This is the fixed body of a 17 N m robot joint. Depths run back from its mounting face.

- Fixed bracket: 43.5 mm centre hole, 3 mm thick, nine M3 on a 73 mm circle.
- Output bearing, 42 x 7, 1,110 N: 1 mm in front to 6 behind. It must not leave forwards.
- Steel ring gear, 44.97 mm: 7.5 to 15 behind. Three 98-degree dogs, out to 22.35 mm radius, reach on to the bearing. It reacts 14.8 N m both ways.
- Bearing holder, 44.97 mm, from 15.3; then a retaining ring for a 45 mm bore, 18.6 to 19.4.
- Stator, 48.5 mm bore with a round key: 8.35 to 18.5. It sheds 30 W here.
- Rotor, 67 mm: 8 to 22.7.
- Lead guide on the wall, back radius 38 mm, between two screws.
- Rear plate at 26: 76.16 mm spigot, 1.2 high, three M3 on 73 mm.
- Within 90 mm diameter; 5,000 a year.

Bearing, gear and stator must share one axis, and the stator's heat must reach the bracket, so drum, front wall, boss and inner tube are one piece of 6061, turned from bar. Every bore behind the boss's 37 mm lip is cut in one chucking. A shoulder of 39.8 mm bore under the lip stops the bearing's outer ring.

The tube is 45 mm inside and 48.4 outside, a wall of 1.7 mm. Bonded over 7.5 mm, the ring gear loads its joint with 658 N on 1,060 mm², or 0.6 MPa. Three lugs between its dogs key it as well.

The M3 circle sets the outside: 78.5 mm leaves 1.25 mm outside each thread. Between the threads the mill clears the wall to 76 mm, which makes way for the leads. Nine ribs remain round the threads, with 0.5 mm to the rotor; three run on to the rear for the plate's screws. The part is anodised black, with the fits masked.

A groove in the face round the boss, 0.5 mm wide and 0.3 mm deep, lets the bracket seat. A 0.3 mm chamfer left in that corner would be 44 mm across at the face, so the edge of the 43.5 mm hole would rest on it and hold the bracket 0.25 mm off the face that takes the heat. The groove leaves the boss's wall at 0.69 mm.

The model, in CadQuery:

```python
"""Housing. Drum, front wall, bearing boss and stator tube in one; z = 0 is the front face."""

import math
import cadquery as cq

PITCH = {2: 0.4, 2.5: 0.45, 3: 0.5, 4: 0.7}
DRILL_POINT, DRILL_PAST = 140, 2  # degrees; pitches drilled past a thread
EDGE, LEAD_IN = 0.2, 0.3
CASE_D, LENGTH = 78.5, 40
DRUM_H, FLANGE_PROUD = 26, 4
BOSS_D, BOSS_H, LIP_D, LIP_T = 43.4, 3.5, 37, 1.7
FOOT_W, FOOT_DEPTH = 0.5, 0.3  # groove round the boss's foot, which clears the edge of the bracket's hole
MOUNT_PCD, MOUNT_N, MOUNT_M, MOUNT_DEPTH, MOUNT_ANGLE = 73, 9, 3, 8, 10  # fixed link: 9 x M3 on PCD 73
SPOT_N, SPOT_D, SPOT_DEPTH, SPOT_ANGLE = 3, 3.3, 0.6, 110
FLANGE_D = 30
REAR_N = 3
REAR_M = 3
OUTPUT_BEARING = (FLANGE_D, 42, 7, 32.3, 39.4)  # 6806-2RS
BOND_PLAY = 0.02  # the outer rings slip in and are bonded with retaining compound for 180 C, which holds as the aluminium grows
OUTPUT_SEAT = OUTPUT_BEARING[1] + BOND_PLAY
PLANET_W = 7
RING_D = 45
SHIM_T = 0.2
END_PLAY = 0.1
GEAR_ROOM = PLANET_W + 2 * SHIM_T + END_PLAY
DOG_N, DOG_PCD, DOG_W, DOG_SPAN, DOG_PLAY = 3, 40.4, 4.3, 86, 0.1  # arcs on the ring gear's front end, which key it between the housing's lugs
STATOR_PLAY = 0.1
COLLAR_T = 1.5
HOLDER_SEAT = 3
HOLDER_GAP = 0.3  # clear of the ring gear, so that the end shim pushes the rear bearing toward the output bearing
SNAP_D = 46.2
SNAP_T = 0.8
GROOVE_W = 0.9
END_SHIM_T = 0.3
SEAT_DEPTH, SEAT_L, RELIEF_D = 2.5, 6.8, 39.8
FRONT_WALL, BORED_D, CAVITY_D, POCKET_D, POCKET_R = 1.8, 67.6, 68, 76, 3.2
RIB_R, MOUNT_RIB_H, REAR_THREAD = 3, 10.5, 6.5
TUBE_H, SHOULDER_D = 20.3, 50
MOUTH_D, MOUTH_H = 76.2, 1.2
STATOR_BORE = 48.5
SHEET_T = 0.35
SHEETS = 29
STATOR_ANGLE = 5
STACK = SHEETS * SHEET_T
NOSE_D = 3
NOSE_H = 0.6
Z_FACE = LENGTH - FLANGE_PROUD
Z_OUTPUT_BEARING = Z_FACE + BOSS_H - SEAT_DEPTH - OUTPUT_BEARING[2]
Z_GEARS = Z_OUTPUT_BEARING - COLLAR_T - GEAR_ROOM
Z_HOLDER = Z_GEARS - HOLDER_GAP
Z_SNAP = Z_HOLDER - HOLDER_SEAT - END_SHIM_T
Z_STACK = 17.5
SHOULDER_H, STATOR_SEAT = Z_FACE - Z_STACK - STACK, STATOR_BORE - STATOR_PLAY
GROOVE_AT = Z_FACE - Z_SNAP + SNAP_T - GROOVE_W
LUG_TOP, LUG_FOOT = Z_FACE - Z_GEARS - GEAR_ROOM - DOG_PLAY, SEAT_DEPTH + SEAT_L - BOSS_H
NOSE_AT = STATOR_BORE / 2 - NOSE_H + NOSE_D / 2


def tan(degrees):
    return math.tan(math.radians(degrees))


def polar(radius, degrees):
    return radius * math.cos(math.radians(degrees)), radius * math.sin(math.radians(degrees))


def chamfered(profile):
    """The corners (diameter, z) of a closed profile; a third number is that corner's chamfer."""
    corners = []
    for k, (d, z, *chamfer) in enumerate(profile):
        if not chamfer:
            corners.append((d, z))
            continue
        for other in (profile[k - 1], profile[(k + 1) % len(profile)]):
            share = chamfer[0] / math.hypot((other[0] - d) / 2, other[1] - z)
            corners.append((d + (other[0] - d) * share, z + (other[1] - z) * share))
    return corners


def turned(profile):
    points = [(d / 2, z) for d, z in chamfered(profile)]
    return cq.Workplane("XZ").polyline(points).close().revolve(360, (0, 0, 0), (0, 1, 0))


def around(piece, radius, count, angle=0):
    """Copies of a piece, evenly spaced round the z axis."""
    return (
        cq.Workplane("XY")
        .polarArray(radius, angle, 360, count)
        .eachpoint(lambda loc: piece.val().moved(loc))
    )


def point_of(drill):
    return drill / 2 / tan(DRILL_POINT / 2)


def blind_thread(m, depth, countersunk=True):
    """From its mouth down to the point of its core hole."""
    core, drilled = m - PITCH[m], depth + DRILL_PAST * PITCH[m]
    mouth = [(m + 2 * EDGE, 0), (m, -EDGE)] if countersunk else [(m, 0)]
    return turned([(0, 0), *mouth, (m, -depth), (core, -depth), (core, -drilled), (0, -drilled - point_of(core))])


HOUSING = [
    (LIP_D, BOSS_H, EDGE), (BOSS_D, BOSS_H, LEAD_IN), (BOSS_D, -FOOT_DEPTH), (BOSS_D + 2 * FOOT_W, -FOOT_DEPTH),
    (BOSS_D + 2 * FOOT_W, 0), (CASE_D, 0, LEAD_IN), (CASE_D, -DRUM_H, EDGE),
    (MOUTH_D, -DRUM_H, LEAD_IN), (MOUTH_D, MOUTH_H - DRUM_H), (BORED_D, MOUTH_H - DRUM_H), (BORED_D, -FRONT_WALL),
    (SHOULDER_D, -FRONT_WALL), (SHOULDER_D, -SHOULDER_H), (STATOR_SEAT, -SHOULDER_H), (STATOR_SEAT, -TUBE_H, LEAD_IN),
    (RING_D, -TUBE_H, LEAD_IN), (RING_D, -LUG_TOP), (OUTPUT_SEAT, -LUG_TOP, LEAD_IN),
    (OUTPUT_SEAT, BOSS_H - SEAT_DEPTH), (RELIEF_D, BOSS_H - SEAT_DEPTH), (RELIEF_D, BOSS_H - LIP_T), (LIP_D, BOSS_H - LIP_T)]


def wall_pockets(ribs):
    """The inside of the drum, with this many ribs for threads."""
    wall, rib_at = POCKET_D / 2, CAVITY_D / 2 + RIB_R
    # each rib runs into the wall through a fillet, whose centre is this far out and this far round from the rib's
    fillet_at, reach = wall - POCKET_R, RIB_R + POCKET_R
    swing = math.degrees(math.acos((rib_at**2 + fillet_at**2 - reach**2) / (2 * rib_at * fillet_at)))
    # where the fillet meets the rib
    x, y = polar(fillet_at, swing)
    x, y = (POCKET_R * rib_at + RIB_R * x) / reach, RIB_R * y / reach
    touch_at, touch = math.hypot(x, y), math.degrees(math.atan2(y, x))

    step = 360 / ribs
    outline = cq.Workplane("XY").circle(SHOULDER_D / 2 + 1).moveTo(*polar(wall, MOUNT_ANGLE - step + swing))
    for k in range(ribs):
        angle = MOUNT_ANGLE + k * step
        outline = (
            outline
            .threePointArc(polar(wall, angle - step / 2), polar(wall, angle - swing))
            .tangentArcPoint(polar(touch_at, angle - touch), relative=False)
            .threePointArc(polar(CAVITY_D / 2, angle), polar(touch_at, angle + touch))
            .tangentArcPoint(polar(wall, angle + swing), relative=False)
        )
    return outline.close().extrude(-DRUM_H)


def dogs(width, height):
    """The ring gear's dogs, or the room for them."""
    inner, outer, end = (DOG_PCD - width) / 2, (DOG_PCD + width) / 2, DOG_SPAN / 2
    dog = (
        cq.Workplane("XY")
        .moveTo(*polar(outer, -end))
        .threePointArc((outer, 0), polar(outer, end))
        .tangentArcPoint(polar(inner, end), relative=False)
        .threePointArc((inner, 0), polar(inner, -end))
        .tangentArcPoint(polar(outer, -end), relative=False)
        .close()
        .extrude(height)
    )
    return around(dog, 0, DOG_N)


housing = turned(HOUSING)
for ribs, floor in ((MOUNT_N, FRONT_WALL), (REAR_N, MOUNT_RIB_H)):  # ways for the leads
    housing = housing.cut(wall_pockets(ribs).translate((0, 0, -floor)))

# snap ring groove
housing = housing.cut(cq.Workplane("XY", origin=(0, 0, -GROOVE_AT)).circle(SNAP_D / 2).extrude(-GROOVE_W))

# three lugs are left to key the ring gear, where the tube is thickest
housing = housing.cut(dogs(DOG_W + DOG_PLAY, LUG_TOP - LUG_FOOT).translate((0, 0, -LUG_TOP)))

# stator's key
housing = housing.cut(
    cq.Workplane("XY", origin=(*polar(NOSE_AT, STATOR_ANGLE), -SHOULDER_H)).circle(NOSE_D / 2).extrude(-TUBE_H)
)

housing = housing.cut(around(blind_thread(MOUNT_M, MOUNT_DEPTH), MOUNT_PCD / 2, MOUNT_N, MOUNT_ANGLE))

spot = turned([(0, 0), (SPOT_D, 0), (SPOT_D, -SPOT_DEPTH), (0, -SPOT_DEPTH - point_of(SPOT_D))])
housing = housing.cut(around(spot, MOUNT_PCD / 2, SPOT_N, SPOT_ANGLE))

rear_thread = (
    blind_thread(REAR_M, REAR_THREAD, countersunk=False)
    .rotate((0, 0, 0), (1, 0, 0), 180)
    .translate((0, 0, MOUTH_H - DRUM_H))
)
housing = housing.cut(around(rear_thread, MOUNT_PCD / 2, REAR_N, MOUNT_ANGLE))

result = housing
```
